A plug-in electrical unit is locked to its cabinet shelf by a quarter-turn screw with a pawl staked on its far end. I need the piece that keeps the pawl at its distance behind the sheet lug in which the screw turns.

Measure rearward from the underside of the screw's head. Washers fill the first 3.3 mm, the lug lies from 3.3 to 5.3, and the pawl's front face is at 11. The shank is 6.2 in diameter, the lug's hole 6.5, and the lug's nearest edge is 7.5 from the axis. The pawl's round boss is 12 across.

A hard tug on the unit pushes the pawl rearward with 200 N, 14.5 mm below the axis, and tips its boss against this piece. It is used indoors and turned by screwdriver now and then. We need 3,000 a year.

The gap to fill is 11 - 5.3 = 5.7 mm, so that is the length. A plain ring does the job. It is turned from free-cutting steel bar in one chucking, which leaves both faces square to the bore, and zinc plated for indoor use.

The bore is 6.5 mm, so the 6.2 shank turns freely. The outside is 11 mm. That leaves a rim 2.25 mm wide round the lug's hole and stays inside both the pawl's 12 mm boss and the lug's edge.

The diameter matters because the tug tips the pawl. If the screw pulls on its axis, the ring's upper edge takes 200 x 14.5 / 5.5 = 527 N, and more as the contact spreads inward from the edge. A narrower ring would raise that force, and the pull on the screw with it. Spread over a quarter of the 62 mm² face, it acts only 4.0 mm from the axis and grows to 200 x 14.5 / 4.0 = 725 N. That is about 47 MPa, which steel bears easily.

CAD program (OpenSCAD, mm):

```openscad
// Retainer spacer. z = 0 is its face on the pawl, 11 mm behind the underside of the screw's head; z points toward the head.

$fn = 96;

SHEET = 2;
SHANK_HOLE = 6.5;
RETAINER_GRIP = 11;
SPLIT_WASHER = [6.5, 14, 2.5];
WAVE_GAP = 0.8;                                         // a wave washer's working height

DIAMETER = 11;
LENGTH = RETAINER_GRIP - SHEET - SPLIT_WASHER[2] - WAVE_GAP;
eps = 0.01;

difference() {
    cylinder(d = DIAMETER, h = LENGTH);
    translate([0, 0, -eps])
        cylinder(d = SHANK_HOLE, h = LENGTH + 2 * eps);
}
```
